The gripping tip of a sheet-metal gripper is sprung: it can move 0.6 mm into its jaw. One M6 screw of class 12.9 pulls the tip, through this spacer, toward the screw's own head. The spacer guides the movement.

Heights are above the tip's shimmed back:
- 0 to 4.8 mm: a stack of disc springs, 8.2 mm bore, already preloaded.
- 4.8 to 8.5 mm: the jaw's floor, with an 8.2 mm hole.
- 8.5 mm: the screw's head, 10 mm across, must rest on spacer and floor together. The fillet under the head reaches 6.8 mm across.

The springs gain about 1,000 N for each millimetre, so height errors change their preload. The screw is tightened to 4 Nm and must not work loose. The springs rub on the spacer at every stroke, in grease and oil. Fitters may put it in either way up. 1,600 a year.

Height is the size that matters. At 8.5 mm the screw's head meets sleeve and floor together, and an error of 0.05 would shift the preload by about 50 N. So the ends are ground.

Outside it is 8 mm, 0.2 less than springs and jaw, which guides both without binding. The bore is 6.2 for the M6 screw. Left square, its edge would meet the fillet under the head and hold the head proud, so the bore opens to 6.8 mm. I do that at both ends, since it may go in either way up.

What remains of each end face is a ring from 6.8 to 7.6 mm, about 9 mm². The screw pulls 4 / (0.2 x 0.006) = 3.3 kN, which makes some 370 MPa. Mild steel would yield and let the screw go slack. Hardened 100Cr6 doesn't, and it also stands the rubbing of the springs. It is turned from bar, then hardened and ground.

The part in FreeCAD (millimetres):

```python
"""Tip sleeve."""

import FreeCAD as App
import Part
from FreeCAD import Vector

SLEEVE_D, SLEEVE_BORE, SLEEVE_L, SLEEVE_EDGE = 8, 6.2, 8.5, 0.2  # the tip's screw clamps it, at 4 N m; it guides discs and tip
SLEEVE_MOUTH_D = 6.8  # it clears the fillet under the head of an ISO 4762 M6, either way up


def rims(part, d):
    """The round edges of that diameter."""
    return [e for e in part.Edges if isinstance(e.Curve, Part.Circle) and abs(2 * e.Curve.Radius - d) < 1e-3]


part = Part.makeCylinder(SLEEVE_D / 2, SLEEVE_L)
part = part.makeChamfer(SLEEVE_EDGE, rims(part, SLEEVE_D))
part = part.cut(Part.makeCylinder(SLEEVE_BORE / 2, SLEEVE_L + 2, Vector(0, 0, -1)))
part = part.makeChamfer((SLEEVE_MOUTH_D - SLEEVE_BORE) / 2, rims(part, SLEEVE_BORE))

result = part
Part.show(result)
```
